This part closes one side of an electronics box in a frame's lower corner. It is also the only thing that ties the box's diagonal brace to the frame on this side; the sloping cover joins that brace to its twin on the other side.

Positions run inward from the frame's outer end, and up from the underside of its bottom rail, below which the upright runs on as a leg:

- rail: 0 to 30 mm up; upright: 0 to 30 mm inward;
- brace: 30 mm wide, at 45 degrees. Its outer face meets the rail's top 245 mm inward, and the upright's inner face 245 mm up;
- all three lie flush and have a slot along their middle in which M6 nuts slide;
- neighbouring covers, whose edges this part should hide: 3 mm thick below the rail, 2 mm outside the upright, 3 mm on the brace.

It carries about 5 N and must not rattle. People reach around it, so no edge may be sharp. 120 are needed a year.

The part is a flat cover that also works as a tie plate, so I cut it by laser from 3 mm 5052. Tumbling takes off the sharp edges, and black powder finishes it.

The outline follows the frame and then goes out by each neighbour's thickness: 3 mm below, 2 mm at the end, 3 mm past the brace. It hides the covers' edges, but for the two tips of the sloping one, which stand out by less than 2 mm. Its corners are rounded to 2 mm.

Seven M6 screws hold it: two in the rail, two in the upright and three in the brace. Three on the brace keep it from turning, since nothing else ties it to the frame on this side.

The holes are slots, 20 × 6.6 mm, each running along the nut slot behind it. The fitter can then leave a nut several millimetres too far along and still catch it. Washers bridge the slots under the screw heads.

The part in build123d (millimetres):

```python
"""Box side."""

import math
from build123d import *

PROFILE = 30
M6_CLEAR = 6.6
PLATE_T, PLATE_R = 3, 2  # thickness of this part and of the covers below the rail and on the brace; corner radius
PLATE_SLOT = 20
BOX = 245
BOX_RAIL_SCREWS = (-195, -45)
BOX_POST_SCREWS = (58, 197)
BOX_BRACE_SCREW = 98  # each way from the brace's middle
BRACE_AT = (BOX + PROFILE) / 2 - PROFILE / 2 / math.sqrt(2)
PANEL_T = 2  # thickness of the cover outside the upright


def screw_slots(*screws):
    """Slots for M6 screws at (x, y, angle): each runs from just behind its screw that way."""
    with BuildSketch() as slots:
        for x, y, angle in screws:
            with Locations(Pos(x, y) * Rot(0, 0, angle) * Pos(PLATE_SLOT / 4, 0)):
                SlotOverall(PLATE_SLOT, M6_CLEAR)
    return slots.sketch


BRACE_STEP = BOX_BRACE_SCREW / math.sqrt(2)
SIDE_SCREWS = [
    *[(x, PROFILE / 2, angle) for x, angle in zip(BOX_RAIL_SCREWS, (0, 180))],
    *[(-PROFILE / 2, z, -90) for z in BOX_POST_SCREWS],
    *[(k * BRACE_STEP - BRACE_AT, k * BRACE_STEP + BRACE_AT, angle) for k, angle in ((-1, 45), (0, 45), (1, 225))],
]

tip = PROFILE + PLATE_T * math.sqrt(2)  # flush with the slope's outer face
with BuildPart() as side:
    with BuildSketch() as flat:
        Polygon((PANEL_T, -PLATE_T), (PANEL_T, BOX), (-tip, BOX), (-BOX, tip), (-BOX, -PLATE_T), align=None)
        fillet(flat.vertices(), PLATE_R)
        add(screw_slots(*SIDE_SCREWS), mode=Mode.SUBTRACT)
    extrude(amount=PLATE_T)

result = side.part
```
